- Job: to look like the sun in a children's day and night kit, and to hold its lamp facing a globe.
- Datum: table level, on the centre line.
- Lamp: a 5 mm LED with a 5.8 mm flange and two legs, each 0.5 mm square, 2.54 mm apart. Its axis is 58.5 mm up, square to this part. The flange seats on the globe's side, and the legs pass through and are bent down behind.
- A socket is pushed onto the legs by hand, with a finger against the lens.
- Base: 3 mm thick, with two slots 6.42 x 3.1 mm in line, centred 10.5 mm either side of the middle. Two pairs of round crush ribs narrow each slot to 2.86 mm, so they bite 0.07 mm into each face of a 3 mm sheet. Nothing may touch the table.
- Room: 80 mm wide and 115 mm high.
- No glue, tools or solder for the child. 20,000 a year, indoors.

A flat silhouette is enough for a sun, and a laser cuts any outline in 3 mm plywood at no extra tooling cost.

Eight scallops of 14.5 mm radius, centred 36.2 mm out, leave eight points. The lowest merges into the stem, so seven show. At least 20.2 mm of wood remains round the lamp's hole, and the tips are rounded to 0.4 mm.

The lamp's hole is 3 mm. The legs measure 3.08 mm over their outer corners, so they bite 0.04 mm a side and stay apart. That is a light hold; the flange in front and the bend behind do the rest.

The stem is 21 mm wide and flares through 5 mm radii into a foot 42 mm wide and 12 mm high, whose shoulders stand on the base. Two 6.5 mm tabs, 21 mm apart, grip their slots by 0.08 mm and end 0.3 mm above the table.

CAD program (FreeCAD, mm):

```python
"""Sun."""

import math

import FreeCAD as App
import Part
from FreeCAD import Vector

PLY = 3
TAB_SHORT = 0.3  # tabs end this far above the base's underside
SUN_Z = 58.5
SUN_HOLE = 3  # only the corners of the LED's legs bite in it, by 0.04
RAYS, SCALLOP_R, SCALLOP_AT, RAY_TIP_R = 8, 14.5, 36.2, 0.4
SUN_STEM_W, FOOT_W, FOOT_H, FOOT_R = 21, 42, 12, 5
SUN_TAB, SUN_TAB_PITCH = 6.5, 21


def polar(radius, angle):
    return Vector(radius * math.cos(angle), radius * math.sin(angle), 0)


def upright_edges(shape):
    return [e for e in shape.Edges if e.BoundBox.ZLength > PLY / 2]


# The rays end where neighbouring scallops meet
half = math.pi / RAYS
ray_tip = SCALLOP_AT * math.cos(half) - math.sqrt(
    SCALLOP_R**2 - (SCALLOP_AT * math.sin(half)) ** 2
)
scallops = [
    Part.Arc(
        polar(ray_tip, 2 * i * half),
        polar(SCALLOP_AT - SCALLOP_R, (2 * i + 1) * half),
        polar(ray_tip, (2 * i + 2) * half),
    ).toShape()
    for i in range(RAYS)
]
rays = Part.Face(Part.Wire(scallops)).extrude(Vector(0, 0, PLY))
rays = rays.makeFillet(RAY_TIP_R, upright_edges(rays))
rays.translate(Vector(0, SUN_Z, 0))

shoulder = PLY + FOOT_H
stem = Part.makeBox(SUN_STEM_W, SUN_Z, PLY, Vector(-SUN_STEM_W / 2, PLY, 0))
foot = Part.makeBox(FOOT_W, FOOT_H, PLY, Vector(-FOOT_W / 2, PLY, 0))
stand = stem.fuse(foot).removeSplitter()
stand = stand.makeFillet(
    FOOT_R,
    [e for e in upright_edges(stand) if abs(e.CenterOfMass.y - shoulder) < 0.1],
)
stand = stand.makeFillet(
    1, [e for e in upright_edges(stand) if abs(e.CenterOfMass.y - PLY) < 0.1]
)

# Tabs that end inside the base, with rounded corners that lead them in
tabs = []
for x in (-SUN_TAB_PITCH / 2, SUN_TAB_PITCH / 2):
    tab = Part.makeBox(SUN_TAB, 2 * PLY, PLY, Vector(x - SUN_TAB / 2, TAB_SHORT, 0))
    tabs.append(tab.makeFillet(0.5, upright_edges(tab)))

hole = Part.makeCylinder(SUN_HOLE / 2, PLY, Vector(0, SUN_Z, 0))

result = rays.multiFuse([stand] + tabs).cut(hole).removeSplitter()
Part.show(result)
```
